A laser scanner of 0.83 kg, 103 mm across its base, stands on top of a robot's upright tube mast, and this part joins the two. The datum is the centre of the scanner's base. One 1/4-20 screw, 19 mm long, holds the scanner from below in a thread 11 mm deep, and two 4 mm dowels at 44.45 mm to each side fix its heading. The mast is 29.95 mm outside with a 24 mm bore, and at least 100 mm of it is free below its top. The scanner's heading must be adjustable once and then stay, and its tilt should be within 0.1°. Truck shocks reach 2 g. Twenty a year.

Tilt decides the shape. A socket over the mast with a 30 mm bore has 0.05 mm of play, and over a length of 51 mm that allows 0.05 / 51, or 0.06°. A short socket would not do it.

Plate and socket are one piece turned from 6061 bar, with the socket bored and the plate's face finished square to it. The plate is 104 mm across, just over the scanner's base. It is 10 mm thick, so the 19 mm screw reaches 9 mm into the 11 mm thread without bottoming. The screw's head disappears in the mast's bore.

Two 4 mm holes take the dowels as a press fit. The heading is set by turning the seat on the mast, and then two M6 set screws, 24 mm apart in one line, clamp it. The socket is 42 mm outside, which gives these threads 6 mm of wall.

The part in OpenSCAD (millimetres):

```openscad
// Lidar seat.

$fn = 180;

SIDES = [1, -1]; // left, right
CLEAR_6 = 6.6; // ISO 273 clearance hole
LIDAR_D = 103;
LIDAR_DOWEL_X = 44.45;
SEAT_T = 10;
SEAT_D = 42;
SEAT_L = 61;
MAST_D = 30;

// Holes along z, reaching depth to either side of the points.
module holes(points, d, depth = 30) {
    for (p = points)
        translate(p)
            cylinder(d = d, h = 2 * depth, center = true);
}

module half_section() {
    flange_r = (LIDAR_D + 1) / 2;
    seat_r = SEAT_D / 2;
    mast_r = MAST_D / 2;

    polygon([
        [CLEAR_6 / 2, 0],
        [flange_r - 0.5, 0],
        [flange_r, -0.5],
        [flange_r, -SEAT_T + 0.5],
        [flange_r - 0.5, -SEAT_T],
        [seat_r, -SEAT_T],
        [seat_r, -SEAT_L + 1],
        [seat_r - 1, -SEAT_L],
        [mast_r + 0.8, -SEAT_L],
        [mast_r, -SEAT_L + 0.8],
        [mast_r, -SEAT_T],
        [CLEAR_6 / 2, -SEAT_T]
    ]);
}

module seat() {
    difference() {
        rotate_extrude() half_section();
        holes([for (s = SIDES) [s * LIDAR_DOWEL_X, 0, 0]], 4); // the lidar's dowels
        translate([0, SEAT_D / 2, 0])
            rotate([90, 0, 0])
                holes([for (z = [12, 36]) [0, z - SEAT_L, 0]], 6, SEAT_D / 4); // set screws
    }
}

seat();
```
